Inside the socket of a coolant coupling, a sliding sleeve closes the ring-shaped way around a fixed stem. An arriving plug pushes it back. Distances are from its front face when shut.

- Slides in a 16 mm bore through an O-ring, 15.5 × 1.5, in an 18.4 mm groove centred at 1.5. A 15.9 mm plug nose follows it through that seal, which must never lose contact.
- The stem has an 8.9 mm head, 3.8 long, then a cone at 35° to the axis down to a 3 mm shank. The sleeve stops on the cone with the faces flush. The head's O-ring is 1.5 thick on a 6.4 mm root; as the sleeve goes back, it passes into the plug's 9 mm throat.
- Travel in use is up to 13.0 mm; a fixed face at 33.1 must stop it soon after.
- A steel spring of 13.8 mm diameter stands on that face and gives the 28 N wanted when 28.1 long.
- At least 40 mm² stays open around the shank.
- 10.3 bar, 25% glycol; 20,000 a year.

The stem strikes this sleeve at every parting and a steel spring works inside it, wet. A coating would wear through, so I turn it from stainless 304 and passivate it.

The outside is 15.9 mm, the same as the nose, so the bore seal passes from one to the other. The 9 mm throat squeezes the head's O-ring by 13%. Both front edges have 20° lead-ins only 0.2 mm deep, no deeper than that squeeze, so the seals keep touching across the joint.

Behind the throat, a 35° seat rests on the stem's cone and narrows the way to 8.4 mm. That leaves π/4 × (8.4² − 3²) = 48 mm².

The spring needs its seat 5 mm behind the face. It sits in a 14.3 mm pocket, which keeps it off the housing's bore and leaves a 0.8 mm wall. At 19.9 mm long, the sleeve meets its rear stop after 13.2 mm.

CAD program (CadQuery, mm):

```python
"""Valve sleeve."""

import cadquery as cq
from math import radians, tan

PLAY = 0.1  # comes off each sliding shaft; with its limits the fit has 0.1 to 0.17
EDGE = 0.3  # length of the rear chamfers
BREAK = 0.15  # radial depth of the rear chamfers
CORD = 1.5
GLAND_H = 1.3
LEAD_ANGLE = 20  # of each lead-in for an O-ring
TAIL_L = 5.6
FACE_D = 9  # throat of the plug and of the valve sleeve
HEAD_D = FACE_D - PLAY
STROKE = 13.2  # of the sleeve, from its seat to its rear stop
SEAL_BORE = 16
NOSE_D = SEAL_BORE - PLAY
SOCKET_L = 48
VALVE_AT = 18.5  # depth of the shut valve's face
SPIGOT_L = 2
SPRING_SEAT_AT = SOCKET_L + TAIL_L - SPIGOT_L
HEAD_L = 3.8
HEAD_CONE = 35
WAY_D, FLARE_D, POCKET_D, VALVE_SEAT_AT = 8.4, 9.8, 14.3, 5
VALVE_L = SPRING_SEAT_AT - VALVE_AT - STROKE


def rise(d1, d2, angle):
    """Length of a cone between two diameters, at an angle to the axis."""
    return abs(d2 - d1) / 2 / tan(radians(angle))


SQUEEZE = CORD - GLAND_H
LEAD_L = rise(0, 2 * SQUEEZE, LEAD_ANGLE)
VALVE_OUTSIDE = [(NOSE_D - 2 * SQUEEZE, 0), (NOSE_D, LEAD_L), (NOSE_D, VALVE_L - EDGE), (NOSE_D - 2 * BREAK, VALVE_L)]
VALVE_BORE = [
    (FACE_D + 2 * SQUEEZE, 0), (FACE_D, LEAD_L), (FACE_D, HEAD_L - rise(HEAD_D, FACE_D, HEAD_CONE)),
    (WAY_D, HEAD_L + rise(WAY_D, HEAD_D, HEAD_CONE)), (WAY_D, VALVE_SEAT_AT - rise(WAY_D, FLARE_D, 45)), (FLARE_D, VALVE_SEAT_AT),
    (POCKET_D, VALVE_SEAT_AT), (POCKET_D, VALVE_L - EDGE), (POCKET_D + 2 * BREAK, VALVE_L)]

valve = (
    cq.Workplane("XZ")
    .polyline([(d / 2, -depth) for d, depth in VALVE_OUTSIDE + VALVE_BORE[::-1]])
    .close()
    .revolve(360, (0, 0, 0), (0, 1, 0))
)

result = valve
```
